Design the pivot pin for the lever that carries a robot's drive wheel and rear castor. The lever swings 3° each way, all day, without grease.

Measure from the inner face of the chassis wall. The wall fills 0 to 5 mm and an outer lug 48.5 to 53.5 mm, both reamed to 16 mm in line. Between them the lever runs on two PTFE-lined bushes, 16 mm bore and 11 mm long, near the two plates. A 3 mm keeper plate is screwed flat on the lug's outer face. Its straight edge stands 5.75 mm from the pin's axis and must stop the pin from sliding out. The pin goes in from outside.

Load is 2,300 N across the pin with a full shelf, nearly all of it on the bush beside the wall. We need 4,000 a year.

Strength is not the difficulty. The inner bush puts 2,300 N on the pin 9.5 mm from the middle of the wall and 39 mm from that of the lug. That is 2,300 × 9.5 × 39 / 48.5 = 17.6 Nm, or 44 MPa in a 16 mm pin. Wear matters more, as the dry lining runs on the surface at 2,300 / (16 × 11) = 13 MPa. So I turn it from 16MnCr5, case harden it and grind it to 15.96 mm, which slides into the reamed holes.

The pin is 61.2 mm long. A groove 3.2 mm wide and 11 mm across at its root takes the keeper with 0.1 mm of play on each side. It lies just outside the lug, beyond the loaded length, so it weakens nothing that bends. Almost 5 mm of full diameter remains outside the groove to hold against the keeper and to grip when drawing the pin. The leading end has a small chamfer to find the holes.

The part in OpenSCAD (millimetres):

```openscad
// Pivot pin of the wheel lever. z = 0 is its tip, 0.3 mm outward of the chassis wall's inner face; z points outward.

$fn = 96;

STEEL = 5;
SHEET = 3;
WALL_X = 235;
PIVOT_LUG_X = 283.5;
KEEPER_ROOT = 11;
PIN_D = 16;
PIN_PLAY = 0.04;

PIN_R = (PIN_D - PIN_PLAY) / 2;
KEEPER_Z = PIVOT_LUG_X + STEEL - WALL_X - 0.3;

// A pivot pin from its tip, with a groove for the keeper.
module kept_pin(keeper_z) {
    start = keeper_z - 0.1;
    stop = keeper_z + SHEET + 0.1;

    rotate_extrude()
        polygon([
            [0, 0],
            [PIN_R - 0.4, 0],
            [PIN_R, 0.4],
            [PIN_R, start],
            [KEEPER_ROOT / 2, start],
            [KEEPER_ROOT / 2, stop],
            [PIN_R, stop],
            [PIN_R, keeper_z + 8],
            [0, keeper_z + 8]
        ]);
}

kept_pin(KEEPER_Z);
```
